The battery of a small quadcopter is strapped against a flat plastic plate. It slides in hard turns and suffers in landings unless something soft that grips lies between the two. Datum: battery centre; y rearward, mm.

- The battery's face is 34 wide and 60 long, and it weighs 69 g. Turns push it sideways with up to 2.2 N.
- The plate is 36 wide. Two flush screws at (±14, −6.8) must stay within reach of a key while this part is in place.
- Raised screw heads, 2.4 high, stand beyond the battery's ends, from y −33.2 forward and from y 35.7 rearward.
- A strap 20 wide draws the battery up.
- The part stays on the plate when batteries are changed.
- One per craft, five a year.

Soft foam grips a smooth battery wrap and cushions it, and an adhesive back keeps it on the plate. I use sheet 3.2 mm thick. The strap squeezes it by 0.8 mm, a quarter, so it keeps pressing if the strap slackens a little.

The pad is as wide as the battery, 34 mm, and 54 mm long. That supports most of the face and stays clear of the raised screw heads.

The two flush screws would lie under the foam. A notch 8 mm wide in each side, cut in to 10 mm from the centre line, leaves them free, so the plate comes off without peeling the pad. The notches cost only 6 % of the area.

Corners are rounded so that they don't lift. A laser cuts the outline from sheet without any tool.

CAD program (OpenSCAD, mm):

```openscad
// Battery pad.

$fn = 96;

POST_X = 14;
POST_YS = [-37, -7.8, 37.5];
PAD_W = 34;
PAD_L = 54;
PAD_T = 3.2;
PAD_R = 3;
PAD_NOTCH = 8;
PACK_Y = -1;

// Anticlockwise, each with its radius. A notch in each side leaves the belly screw free.
function battery_pad_corners() =
    let (
        x = PAD_W / 2,
        y = PAD_L / 2,
        root = POST_X - PAD_NOTCH / 2,
        screw = POST_YS[1] - PACK_Y,
        front = screw - PAD_NOTCH / 2,
        rear = screw + PAD_NOTCH / 2,
        left = [
            [x, -y, PAD_R], [x, front, 1], [root, front, PAD_R],
            [root, rear, PAD_R], [x, rear, 1], [x, y, PAD_R]
        ]
    )
    concat(left, [for (i = [len(left) - 1 : -1 : 0]) [-left[i][0], left[i][1], left[i][2]]]);

function direction(from, to) =
    let (d = [to[0] - from[0], to[1] - from[1]]) d / norm(d);

// Polygon with square corners, each [x, y, radius] rounded by its own arc.
module rounded_polygon(corners) {
    n = len(corners);
    steps = $fn / 4;
    polygon([
        for (i = [0 : n - 1])
            let (
                corner = corners[i],
                r = corner[2],
                u = direction(corner, corners[(i + n - 1) % n]),
                v = direction(corner, corners[(i + 1) % n]),
                centre = [corner[0], corner[1]] + r * (u + v)
            )
            for (k = [0 : steps])
                let (a = 90 * k / steps)
                centre - r * (v * cos(a) + u * sin(a))
    ]);
}

linear_extrude(height = PAD_T)
    rounded_polygon(battery_pad_corners());
```
